This is the floor of a small quadcopter, and every other part stands on it. Datum: centre of the flight-board stack, x across, nose toward -y.

- Arm roots lie on top. M3 press nuts (knurled shank 4.3 mm across, 1.7 mm long) enter from below at (±32.9, -19.7) and (±30.5, 37.6) and must not touch the arms.
- M3 screws pass at (±12.7, -81.3), (±12.7, -44.6), (±12.7, 35.6), (±10.7, 94.1) and on a 30.5 mm square. M2 screws pass on a 20 mm square.
- Two upright camera plates, 1.5 ±0.2 mm thick with inner faces 22.1 mm apart, have tabs 4.6 mm long at y -71 and -57.
- A 9 W transmitter sits above y 39 to 83 and wants air from below.

Each nut is pulled upward with up to 104 N. The craft lands on damp grass, and every gram counts. We need 2,000 a year.

The plate must spread the arms' loads, stay light and not mind damp. I rout it from 2 mm carbon fibre epoxy plate (3K, 0/90 plies along x and y, at least 55 GPa and 600 MPa in bending), which does not rust and leaves 0.3 mm between the nut's shank and the arm.

Four ears reach out to the nuts, so each pull of up to 104 N enters right beside the arm that causes it. Nut holes are 4.2 mm for a press fit, M3 holes 3.2 mm.

Between the side rails the floor carries little, so five rectangular windows open it. They take out about 1,516 mm², which at 2 mm and 1.55 g/cm³ saves 4.7 g. The two rearmost let air reach the transmitter.

The tab slots are 1.8 mm wide, for sheet up to 1.7 mm. Their inner flanks stand 22 mm apart and locate the camera plates; the spare width lies outboard. The slot ends are widened, because a round cutter would otherwise leave corners that foul the square tabs.

The part in CadQuery (millimetres):

```python
"""Bottom plate."""

import math
import cadquery as cq

PLATE_T = 2
SIDE_T = 1.5
SHEET_TOL = 0.2  # laminate comes this much over or under its thickness
BEVEL = 0.3
BODY_HALF = 16
WAIST_HALF = 17
M3_CLEAR = 3.2
M2_CLEAR = 2.2
NUT_HOLE = 4.2
STACK = 30.5  # mates with the 30.5 x 30.5 M3 flight stack
MINI_STACK = 20  # mates with the 20 x 20 M2 flight stack
NOSE_POST = (12.7, -81.3)
FRONT_POST = (NOSE_POST[0], -44.6)
REAR_POST = (NOSE_POST[0], 35.6)
TAIL_POST = (10.7, 94.1)
LOBE_R = BODY_HALF - NOSE_POST[0]
TAIL_HALF = TAIL_POST[0] + LOBE_R
FRONT_ARM = {"motor": (98.6, -37.3), "angle": -15, "ear": 68}
REAR_ARM = {"motor": (88.8, 95.9), "angle": 45, "ear": 82.5}
EAR_R = 5
ARMPIT_R, WAIST_FRONT_R, WAIST_REAR_R, CROTCH_R = 10, 12, 39, 2
TAPER_R = 8
NOSE_Y = -85
NOSE_LIP = [(0, -86.9, 1.5), (9.1, -83.4, 2), (11.5, NOSE_Y, LOBE_R), (BODY_HALF, NOSE_Y, LOBE_R)]
FLOOR_TAPER_Y, FLOOR_NOTCH_Y = (82, 89), 90
CHEVRON_HALF, CHEVRON_RISE, CHEVRON_W = 6.9, 4.3, 2.1
FRONT_CHEVRONS = (-33.5, -7.5, 3)  # first apex, pitch, count
FLOOR_WINDOWS = ((-67, -50.5, 17), (-38, -22.5, 17), (27.5, 33.5, 16), (41.5, 63, 21), (66, 87.5, 21))  # from y, to y and width
FLOOR_WINDOW_R = 2.5
PETAL = [(0, 1.4, 1.6), (5.9, 7.5, 1.5)]
NOSE_WINDOW = [(0, -82.3, 1), (7.8, -77.8, 1.5), (5.5, -72, 1.5), (0, -69.5, 1.5)]
CAM_W = 20.1
SHIM_GAP = 1
SIDE_X = CAM_W / 2 + SHIM_GAP  # the 22 mm camera bay
TAB_L = 4.6
THICKEST_TAB = SIDE_T + SHEET_TOL
TAB_SLOT = (THICKEST_TAB + 0.1, TAB_L + 0.1)
SLOT_RELIEF = (2.5, 1.1)  # across each end of a slot, for the tab's square corners
FLOOR_TABS = (-71, -57)


def both(*points):
    """Each point, and its twin on the -x side."""
    return [(side * x, y) for x, y in points for side in (1, -1)]


def square(pitch):
    return both((pitch / 2, -pitch / 2), (pitch / 2, pitch / 2))


def symmetric(half):
    """The corners of a whole outline from those of its +x half."""
    return half + [(-x, y, r) for x, y, r in reversed(half) if x]


def profile(corners):
    """A blank of the plate's thickness inside corners (x, y, radius)."""
    turns = []
    for i, (x, y, r) in enumerate(corners):
        here = cq.Vector(x, y)
        back, ahead = ((cq.Vector(*c[:2]) - here).normalized() for c in (corners[i - 1], corners[(i + 1) % len(corners)]))
        half = math.acos(back.dot(ahead)) / 2
        reach = r / math.tan(half)
        turns.append((here + back * reach, here + (back + ahead).normalized() * (r / math.sin(half) - r), here + ahead * reach))
    last = turns[0][0]
    outline = cq.Workplane("XY").moveTo(last.x, last.y)
    for start, middle, end in turns:
        if (start - last).Length > 1e-6:
            outline = outline.lineTo(start.x, start.y)
        outline = outline.threePointArc((middle.x, middle.y), (end.x, end.y))
        last = end
    return outline.close().extrude(PLATE_T)


def on_arm(arm, along, across=0):
    """A point of the frame, given from the motor axis in the arm's own axes."""
    x, y = arm["motor"]
    angle = math.radians(arm["angle"])
    return (x + along * math.cos(angle) - across * math.sin(angle),
            y + along * math.sin(angle) + across * math.cos(angle))


def flank(arm, across, x):
    """Where a line beside the arm's centre line reaches x."""
    x0, y0 = on_arm(arm, 0, across)
    return x, y0 + (x - x0) * math.tan(math.radians(arm["angle"]))


def ear(arm):
    return [(*on_arm(arm, EAR_R - arm["ear"], across), EAR_R) for across in (-EAR_R, EAR_R)]


EARS = both(*(on_arm(arm, -arm["ear"]) for arm in (FRONT_ARM, REAR_ARM)))
LONG_POSTS = both(NOSE_POST, TAIL_POST)
SHORT_POSTS = both(FRONT_POST, REAR_POST)
CLAMP = [
    (*flank(FRONT_ARM, -EAR_R, BODY_HALF), ARMPIT_R), *ear(FRONT_ARM),
    (*flank(FRONT_ARM, EAR_R, WAIST_HALF), WAIST_FRONT_R), (*flank(REAR_ARM, -EAR_R, WAIST_HALF), WAIST_REAR_R),
    *ear(REAR_ARM), (*flank(REAR_ARM, EAR_R, BODY_HALF), CROTCH_R),
]


def cluster():
    """Four rounded triangles that leave a cross between them."""
    petal = profile(symmetric(PETAL))
    return [petal.rotate((0, 0, 0), (0, 0, 1), turn) for turn in range(0, 360, 90)]


def chevrons(first, pitch, count):
    """A row of V slots; their legs trail the way the row runs."""
    rise = math.copysign(CHEVRON_RISE, pitch)
    lean = math.atan2(rise, CHEVRON_HALF)
    r = CHEVRON_W / 2
    along = cq.Vector(math.cos(lean), math.sin(lean)) * r
    across = cq.Vector(-math.sin(lean), math.cos(lean)) * r
    ends = [cq.Vector(CHEVRON_HALF, rise) + along + across * side for side in (-1, 1)]
    vee = profile(symmetric([(0, -r / math.cos(lean), 0.8), *((p.x, p.y, r) for p in ends), (0, r / math.cos(lean), 0.8)]))
    return [vee.translate((0, first + i * pitch, 0)) for i in range(count)]


def tab_slots(ys):
    """Slots for the tabs of both side plates. Their inner flanks set the camera bay; the room for a thick sheet lies outboard."""
    width, length = TAB_SLOT
    straight = length - SLOT_RELIEF[1]
    x = SIDE_X + THICKEST_TAB / 2
    slots = cq.Workplane("XY").pushPoints(both(*((x, y) for y in ys))).rect(width, straight).extrude(PLATE_T)
    reliefs = (
        cq.Workplane("XY")
        .pushPoints(both(*((x, y + end * straight / 2) for y in ys for end in (-1, 1))))
        .slot2D(*SLOT_RELIEF)
        .extrude(PLATE_T)
    )
    return slots.union(reliefs)


tail_y = TAIL_POST[1] + LOBE_R
tail = [(BODY_HALF, FLOOR_TAPER_Y[0], TAPER_R), (TAIL_HALF, FLOOR_TAPER_Y[1], TAPER_R),
        (TAIL_HALF, tail_y, LOBE_R), (8.5, tail_y, LOBE_R), (0, FLOOR_NOTCH_Y, 5)]
plate = profile(symmetric(NOSE_LIP + CLAMP + tail)).faces(">Z").edges().chamfer(BEVEL)

for opening in (profile(symmetric(NOSE_WINDOW)), *cluster(), chevrons(*FRONT_CHEVRONS)[1]):
    plate = plate.cut(opening)
for start, end, width in FLOOR_WINDOWS:
    window = (
        cq.Workplane("XY", origin=(0, (start + end) / 2, 0))
        .rect(width, end - start)
        .extrude(PLATE_T)
        .edges("|Z")
        .fillet(FLOOR_WINDOW_R)
    )
    plate = plate.cut(window)  # lightens the floor between its rails
plate = plate.cut(tab_slots(FLOOR_TABS))

plate = (
    plate.faces(">Z").workplane(origin=(0, 0, PLATE_T))
    .pushPoints(LONG_POSTS + SHORT_POSTS + square(STACK)).hole(M3_CLEAR)
    .pushPoints(EARS).hole(NUT_HOLE)
    .pushPoints(square(MINI_STACK)).hole(M2_CLEAR)
)

result = plate
```
